Design the cover of a small hydraulic tank on an indoor truck. It comes off for cleaning, and it carries the return filter and the dipstick. Sizes are in mm from the tank's centre.

Below it is a 2 mm rubber gasket on a flat frame, 300 × 180 outside with a 242 × 122 opening. The frame has M6 threads at (±44, ±71) and (±131, ±71). The gasket should be squeezed by about 0.3.

The filter weighs 1 kg. Its 70 diameter bowl hangs through the cover at (−60, 0), and its flange takes two M6 screws 96 apart along x. The dipstick is a plug with an M22 × 1.5 thread and stands at (70, 0). The filter also vents the tank, so there is no pressure. Yearly need: 60.

With no pressure inside, the cover only has to stay flat between its screws and hold threads for what stands on it. I use 6 mm S235, laser-cut and painted. That gives the dipstick's M22 × 1.5 plug four turns and the filter's M6 screws six, so no bosses need welding on. Thinner sheet would leave the plug too little thread.

The outline follows the frame at 300 × 180 mm with 8 mm corners. Eight 6.6 mm holes pass the cover screws. The filter drops through a 71 mm hole, half a millimetre clear all round, and its two tapped holes lie 12.5 mm outside that hole's edge, under the flange.

Everything is a flat cut or a tapped hole, so the part needs no bending or machining.

The part in CadQuery (millimetres):

```python
"""Tank lid."""

import cadquery as cq

SIDES = (-1, 1)
CLEAR = {3: 3.4, 5: 5.5, 6: 6.6, 8: 9, 10: 11, 12: 13.5, 16: 17.5, 20: 22}  # ISO 273 medium
TANK_L = 290
TANK_W = 170
TANK_PLATE = 6
LID_SCREWS = [(a * x, b * (TANK_W / 2 - 14)) for x in (44, TANK_L / 2 - 14) for a in SIDES for b in SIDES]
FILTER_AT = (-60, 0)
FILTER_D = 70
FILTER_PCD = 96
DIPSTICK_AT = (70, 0)
PLUG_THREAD = 22

result = (
    cq.Workplane("XY")
    .box(TANK_L + 10, TANK_W + 10, TANK_PLATE, centered=(True, True, False))
    .edges("|Z")
    .fillet(8)
    .faces(">Z")
    .workplane(origin=(0, 0, 0))
    .pushPoints(LID_SCREWS)
    .hole(CLEAR[6])
    .pushPoints([FILTER_AT])
    .hole(FILTER_D + 1)
    .pushPoints([(FILTER_AT[0] + a * FILTER_PCD / 2, FILTER_AT[1]) for a in SIDES])
    .hole(6)
    .pushPoints([DIPSTICK_AT])
    .hole(PLUG_THREAD)
)
```
